An upright electric actuator lifts the brush deck of a floor scrubber through an opening in the chassis. Something must stand over that opening and hold the actuator's upper end.

Requirements, from the chassis deck's top face and the opening's middle line:

- The opening is 304 wide and 132 long; the deck is 4 mm steel.
- Two brush motors rise through it, 80 across, centred 102 mm to each side. With the deck lifted their tops reach 56 mm, and their cables need 26 mm more.
- The actuator's pin lies crosswise on the middle line, 120 mm up, in a steel ear 8 thick and 30 long, whose hole is 25 mm from its root.
- A bridge overhead leaves 354 mm between its legs and 232 mm of height.
- The actuator pulls down with 500 N, 600 at its peak.
- Damp air; 300 needed a year.

A strip bent into a U, upside down, spans the opening with two bends and no joints of its own. It is laser-cut S235, 60 wide and 5 thick, welded to the deck.

The legs stand 310 mm apart inside. That puts them 3 mm outside the opening's edges, on solid deck, and 13 mm clear of the motors. The ear takes 25 mm above the pin, so the top's underside is at 145 mm and the whole is 150 high, well above the lifted motors and their cables.

The top is the part that works. If the legs gave it no help, 600 N in the middle of a 315 mm span would bend it with 47,250 N mm. Over 250 mm³ that is 189 MPa, under the steel's 235; the stiff corners lower it. The inner bend radius is 6 mm. Powder coat goes on with the chassis.

CAD program (FreeCAD, mm):

```python
"""Portal."""

import FreeCAD as App
import Part
from FreeCAD import Vector

BODY_FOOT = 210
PORTAL_HALF, PORTAL_TOP, PORTAL_W, PORTAL_T = 160, 360, 60, 5


def block(half, top, radius):
    """A block that stands on the ground, with its two upper long edges rounded."""
    box = Part.makeBox(2 * half, PORTAL_W, top, Vector(-half, -PORTAL_W / 2, 0))
    edges = [e for e in box.Edges if e.CenterOfMass.z > top - 0.01 and abs(e.CenterOfMass.y) < 0.01]
    return box.makeFillet(radius, edges)


height = PORTAL_TOP - BODY_FOOT
bend = 6
portal = block(PORTAL_HALF, height, bend + PORTAL_T).cut(block(PORTAL_HALF - PORTAL_T, height - PORTAL_T, bend))

result = portal
Part.show(result)
```
